We need the line that takes cold refrigerant gas from a chiller's evaporator to its suction accumulator. Take the centre of the accumulator's socket mouth as datum, x right, y rearward, z up. The socket opens upward, is 10 mm deep and has a bore of 22.3 mm. The evaporator ends in a copper tail of 19.05 mm outside diameter that points straight down; its end is at x +9.4, y -167.4, z +205. Both joints are brazed by torch and need 10 mm of lap. The gas can be at -35 °C, and the standing pressure reaches 16 bar. Foam tape 9 mm thick will be wound round the line afterwards. Our bender wants about two tube diameters as radius, and straight tube between bends.

Copper tube of 22.2 x 1.5 mm settles both ends without a fitting. Its outside enters the 22.3 mm socket, and its 19.2 mm bore slides over the 19.05 mm tail, with 0.15 mm left for the braze. At 16 bar the hoop stress in the straight tube is 1.6 x 20.7 / (2 x 1.5) = 11 MPa, low even for copper softened by brazing.

The line rises from the socket, crosses over 100 mm above the mouth, and rises again to the tail. Two bends of 45 mm radius do it, about two diameters. At that height the straight ends are 65 and 70 mm long, so each 10 mm lap lies well away from a bend, where the tube is no longer quite round. Between the bends 78 mm stay straight for the bender's clamp. The tube is left bare, as the foam covers it.

The part in FreeCAD (millimetres):

```python
"""Suction line. The origin is on the floor under the chiller's middle, with the brief's axes;
the centre of the accumulator's socket mouth lies at (-175, 210, 370)."""

import FreeCAD as App
import Part
from FreeCAD import Vector
from math import cos, radians, sin, tan

Z_BASE = 110
TANK_Y = -15
COIL_R = 222
COIL_PITCH = 25
COIL_START = 210
Z_COIL = 890
LOWER_TURNS, UPPER_TURNS, COIL_BEND, COIL_LEAD, COIL_INWARD, Z_TAILS = 4, 3.75, 40, 40, 60, 575
ACCUMULATOR = (-175, 240)
ACCUMULATOR_H = 260
ACCUMULATOR_PORT = 30
VAPOUR_D = 22.2
VAPOUR_WALL = 1.5
LAP = 10
Y = Vector(0, 1, 0)
Z = Vector(0, 0, 1)


def polar(r, angle, z=0):
    return Vector(r * cos(radians(angle)), r * sin(radians(angle)), z)


def on_tank(r, angle, z):
    return polar(r, angle, z) + Y * TANK_Y


COIL_END = COIL_START + 360 * (LOWER_TURNS + UPPER_TURNS)
COIL_FOOT = on_tank(COIL_R, COIL_START, Z_COIL)
COIL_JOINT = COIL_FOOT + Z * COIL_PITCH * LOWER_TURNS
COIL_HEAD = on_tank(COIL_R, COIL_END, COIL_JOINT.z + COIL_PITCH * UPPER_TURNS)
COIL_KNEE = COIL_HEAD + polar(COIL_LEAD + COIL_BEND * tan(radians(COIL_INWARD / 2)), COIL_END + 90)
OUTLET_TAIL = tuple(COIL_KNEE + polar(COIL_LEAD + COIL_BEND * (1 + tan(radians(COIL_INWARD / 2))), COIL_END + 90 + COIL_INWARD))[:2]
TRAP_IN = Vector(*ACCUMULATOR, Z_BASE + ACCUMULATOR_H - LAP) - Y * ACCUMULATOR_PORT
SUCTION_LINE = ([TRAP_IN, Vector(TRAP_IN.x, TRAP_IN.y, 470), Vector(*OUTLET_TAIL, 470), Vector(*OUTLET_TAIL, Z_TAILS + LAP)], VAPOUR_D, VAPOUR_WALL, 45)


def route(points, radius):
    edges = []
    start = points[0]
    for before, corner, after in zip(points, points[1:], points[2:]):
        u = (before - corner).normalize()
        v = (after - corner).normalize()
        half = u.getAngle(v) / 2
        a = corner + u * (radius / tan(half))
        b = corner + v * (radius / tan(half))
        middle = corner + (u + v).normalize() * (radius / sin(half) - radius)
        edges += [Part.makeLine(start, a), Part.Arc(a, middle, b).toShape()]
        start = b
    edges.append(Part.makeLine(start, points[-1]))
    return Part.Wire(edges)


def pipe(points, d, wall, radius):
    """A tube through corner points; without a wall, a rod."""
    path = route(points, radius)

    def rod(r):
        profile = Part.Wire(Part.makeCircle(r, points[0], points[1] - points[0]))
        return path.makePipeShell([profile], True, False)

    if wall:
        return rod(d / 2).cut(rod(d / 2 - wall))
    return rod(d / 2)


result = pipe(*SUCTION_LINE)
Part.show(result)
```
